This is one side wall of a greenhouse robot's hull; it holds two wheels and everything that closes the hull. 20 a year; damp air.

Datum: outer face, x from mid-wheelbase, z from the ground.
- Hull profile: roof z 317 to x ±279, then 40° slopes to vertical ends at ±402; floor z 104 to ±351, with 40° chins.
- Axle housings: 52 mm spigots at x ±256, z 145, four M6 on radius 34 at 45°.
- Axle doublers, M6: ±44 mm from each axle at z 122, ±24 mm at z 275.
- Belt idler: M8 at x -6, z 263.5; its plate, M6 at z 121 and 300.
- Covers, M5, 14 mm inboard: 20, 80 and 136 mm down each slope, 32 mm up each chin.
- Floor pan, M5, 14 mm inboard: x ±110, ±320.
- Roof rails, M6, 12.5 mm inboard: x 0, ±200.
- Wheel load, 68 mm outboard: up to 660 N, or in a turn 294 N with 235 N sideways at the ground.
- Covers open from outside only.

Everything that closes the hull needs a face to screw to, so I fold a flange from all eight edges of one sheet. 3 mm 5052-H32 takes the 4 mm inner radius cold.

The flanges are 24 mm deep. That leaves 10 mm between the M5 centres and the free edge, enough for nuts 8.7 mm across. Since nobody can hold a nut inside a closed hull, the flange holes take self-clinching ones: 6.4 mm holes for M5 and 8.7 mm for M6.

The laser cuts the holes in the flat face. The flange holes are drilled after bending, because their edges come within 4 mm of the bend and would pull oval.

The axle holes are 52.2 mm, 0.1 mm clear a side. The wheel's moment, at most 294 N x 68 mm + 235 N x 145 mm = 54 Nm in a turn, goes from the axle housing into the doublers, which hand it to the sheet near floor and roof, so the sheet itself can stay thin. Powder coat keeps the damp off. It is some 0.06 to 0.1 mm thick, which would take up most or all of the play round the axle housings and tighten the nuts' holes, so the axle holes and the flange holes are plugged while it goes on.

The model, in CadQuery:

```python
"""Side plate. x runs from mid-wheelbase; y is the height above the ground, the brief's z; z runs from the outer face into the hull."""

import math
import cadquery as cq

CLEARANCE = {2: 2.4, 2.5: 2.9, 3: 3.4, 4: 4.5, 5: 5.5, 6: 6.6, 8: 9}
CLINCH = {4: (5.4, 7.9, 2), 5: (6.4, 8.7, 2), 6: (8.7, 11, 4)}  # self-clinching nuts: hole, body, height
SKIN, BEND_R, FLANGE = 3, 4, 24  # hull sheet, its inner bend radius, the side plates' flanges
HULL_X, FLOOR_Z, ROOF_Z = 197, 104, 317  # the flanges' outer faces
NOSE_Y, ROOF_Y, BELLY_Y, SLOPE = 402, 279, 351, 40
NOSE_TOP = ROOF_Z - (NOSE_Y - ROOF_Y) * math.tan(math.radians(SLOPE))
NOSE_LOW = FLOOR_Z + (NOSE_Y - BELLY_Y) * math.tan(math.radians(SLOPE))
SEAM_X, COVER_SCREWS, CHIN_SCREW, BELLY_SCREWS = 183, (20, 80, 136), 32, (-320, -110, 110, 320)
WHEELBASE = 512
TYRE_R = 145
HOUSING_R = 26
HOUSING_SCREW_R = 34
PULLEY_R = 32.4
IDLER_R = 27.3
IDLER_THROW = 6
BELT_LIFT = 23.8
IDLER_RISE = (WHEELBASE / 2 * math.sin(math.radians(BELT_LIFT)) + PULLEY_R - IDLER_R) / math.cos(math.radians(BELT_LIFT))
DOUBLER_SCREWS = ((44, 122), (24, 275))
IDLER_PLATE_SCREWS = (121, 300)
CELL = 25
HALF = CELL / 2
RAIL_X = HULL_X - HALF
RAIL_SCREWS = (-200, 0, 200)
INSET = BEND_R + SKIN


def side_outline():
    blunt, sharp = (INSET * math.tan(math.radians(a / 2)) for a in (SLOPE, 90 - SLOPE))
    half = [
        (BELLY_Y - blunt, FLOOR_Z + INSET),
        (NOSE_Y - INSET, NOSE_LOW + sharp),
        (NOSE_Y - INSET, NOSE_TOP - sharp),
        (ROOF_Y - blunt, ROOF_Z - INSET),
    ]
    return half + [(-x, y) for x, y in half[::-1]]


def folded_leg(start, end):
    """The leg that is folded up from one edge of the flat face."""
    a, b = cq.Vector(*start), cq.Vector(*end)
    way = (b - a).normalized()
    plane = cq.Plane(origin=a, xDir=way.cross(cq.Vector(0, 0, 1)), normal=way * -1)
    k = math.sqrt(0.5)
    return (
        cq.Workplane(plane)
        .moveTo(0, 0)
        .threePointArc((INSET * k, INSET * (1 - k)), (INSET, INSET))
        .lineTo(INSET, FLANGE)
        .lineTo(BEND_R, FLANGE)
        .lineTo(BEND_R, INSET)
        .threePointArc((BEND_R * k, INSET - BEND_R * k), (0, SKIN))
        .close()
        .extrude(-(b - a).Length)
    )


def axle_housing_holes():
    angles = [math.radians(45 + 90 * k) for k in range(4)]
    return [(HOUSING_SCREW_R * math.cos(a), HOUSING_SCREW_R * math.sin(a)) for a in angles]


def doubler_holes():
    return [(s * x, z - TYRE_R) for x, z in DOUBLER_SCREWS for s in (-1, 1)]


def flange_holes(plane, points, size, depth):
    """The holes of self-clinching nuts through one flange."""
    return cq.Workplane(plane).pushPoints(points).circle(CLINCH[size][0] / 2).extrude(depth)


# The flat face and its folded legs
outline = side_outline()
part = cq.Workplane("XY").polyline(outline).close().extrude(SKIN)
for start, end in zip(outline, outline[1:] + outline[:1]):
    part = part.union(folded_leg(start, end))

# Holes in the flat face
axles = [(s * WHEELBASE / 2, TYRE_R) for s in (-1, 1)]
screws = [(x + dx, y + dy) for x, y in axles for dx, dy in axle_housing_holes() + doubler_holes()]
screws += [(-IDLER_THROW, z) for z in IDLER_PLATE_SCREWS]
for points, d in (
    (axles, 2 * HOUSING_R + 0.2),
    ([(-IDLER_THROW, TYRE_R + IDLER_RISE)], CLEARANCE[8]),
    (screws, CLEARANCE[6]),
):
    part = part.cut(cq.Workplane("XY").pushPoints(points).circle(d / 2).extrude(SKIN))

# Holes in the belly and roof flanges
seam, rail = HULL_X - SEAM_X, HULL_X - RAIL_X
belly = cq.Plane(origin=(0, FLOOR_Z, 0), xDir=(1, 0, 0), normal=(0, -1, 0))
roof = cq.Plane(origin=(0, ROOF_Z, 0), xDir=(1, 0, 0), normal=(0, -1, 0))
part = part.cut(flange_holes(belly, [(y, seam) for y in BELLY_SCREWS], 5, -SKIN))
part = part.cut(flange_holes(roof, [(y, rail) for y in RAIL_SCREWS], 6, SKIN))

# Holes in the sloping flanges, alike at both ends
c, s = math.cos(math.radians(SLOPE)), math.sin(math.radians(SLOPE))
slope = cq.Plane(origin=(ROOF_Y, ROOF_Z, 0), xDir=(c, -s, 0), normal=(-s, -c, 0))
chin = cq.Plane(origin=(BELLY_Y, FLOOR_Z, 0), xDir=(c, s, 0), normal=(s, -c, 0))
for holes in (
    flange_holes(slope, [(x, seam) for x in COVER_SCREWS], 5, SKIN),
    flange_holes(chin, [(CHIN_SCREW, seam)], 5, -SKIN),
):
    part = part.cut(holes).cut(holes.mirror("YZ"))

result = part
```
